Infrared light has to pass through the bumper of a robot vacuum cleaner, which scrapes along furniture. This piece closes one opening, 52.4 × 11.4 mm with round ends, in a wall 2 mm thick whose inner face has a radius of 156.4 mm. Taking the opening's centre on that inner face as datum, it also carries a 31 × 21 mm sensor board, whose front face lies 10 mm behind and whose two screw holes are at 12 mm left and right. A rubber baffle, 11 mm high, 6.8 deep and 1.5 thick, stands between emitter and receivers, 4.25 mm to one side, and must touch both pane and board. Each cleaner has three, two dyed blue at the sides and one dyed black in front, so 180,000 a year are needed.

Polycarbonate passes near infrared, can be dyed, and doesn't crack when the bumper hits a table leg. Moulding makes pane, frame and board mounts in one piece.

The pane is 1.5 mm thick and sits 2 mm behind the wall's inner face, 4 mm behind the outer one. Furniture therefore rubs on the bumper and not on the pane. Round it runs a frame 2.8 mm wide, whose front follows the wall's curve and gives a closed band for glue.

Two posts of 4.4 mm reach back 10 mm and are cored for small thread-forming screws, so the board needs no bracket. Low guides hold the ends of the baffle. Its seat lies 3.6 mm behind the datum, which leaves 6.4 mm to the board; the 6.8 mm baffle is squeezed by 0.4 and so presses on pane and board.

CAD program (CadQuery, mm):

```python
"""Window."""

import cadquery as cq

SIDES = (1, -1)  # right, left
WINDOW_L = 52.4
WINDOW_H = 11.4
WINDOW_R = 156.38
WINDOW_POST_X = 12
WINDOW_POST_H = 10
IR_BAFFLE, IR_BAFFLE_X, IR_BAFFLE_Z = (11, 6.8, 0.5), -4.25, -3.6  # between the emitter and the receivers
BAFFLE_T = 1.5


def level(z):
    return cq.Workplane("XY", origin=(0, 0, z))


def block(length, width, z0, z1):
    """A block on the baffle's centre, from z0 down to z1."""
    return (
        cq.Workplane("XY", origin=(IR_BAFFLE_X, 0, z1))
        .rect(length, width)
        .extrude(z0 - z1)
    )


def screw_bosses(body, points, z0, z1, pilot_to, d, pilot):
    """Bosses from z0 down to z1, cored back to pilot_to, with a lead-in."""
    bosses = level(z0).pushPoints(points).circle((d + (z0 - z1) / 50) / 2).extrude(z1 - z0, taper=0.6)
    pilots = level(z1).pushPoints(points).circle((pilot + 0.08) / 2).extrude(pilot_to - z1, taper=0.55)
    lead_ins = level(z1).pushPoints(points).circle((pilot + 0.7) / 2).extrude(0.5, taper=35)
    return body.union(bosses).cut(pilots).cut(lead_ins)


def window_curve(depth):
    """All that lies deeper than this behind the bumper's inner wall."""
    return cq.Workplane("XZ", origin=(0, 0, -WINDOW_R)).circle(WINDOW_R - depth).extrude(40, both=True)


recess = level(1).slot2D(WINDOW_L, WINDOW_H).extrude(-10, taper=1).cut(window_curve(2))

window = (
    level(1)
    .slot2D(WINDOW_L + 5.6, WINDOW_H + 5.6)
    .extrude(-10, taper=1)
    .intersect(window_curve(0.02))
    .cut(window_curve(3.5))
    .cut(recess)
)
window = screw_bosses(
    window, [(side * WINDOW_POST_X, 0) for side in SIDES], -3.4, -WINDOW_POST_H, -4.1, 4.4, 1.8
)

# guides for the ends of the baffle
guides = (
    block(BAFFLE_T + 2.2, IR_BAFFLE[0] + 2.2, -3, -6)
    .edges("|Z")
    .fillet(0.5)
    .cut(block(6, IR_BAFFLE[0] - 3, -3, -6))
    .cut(block(BAFFLE_T, IR_BAFFLE[0], IR_BAFFLE_Z, -6))
)

result = window.union(guides)
```
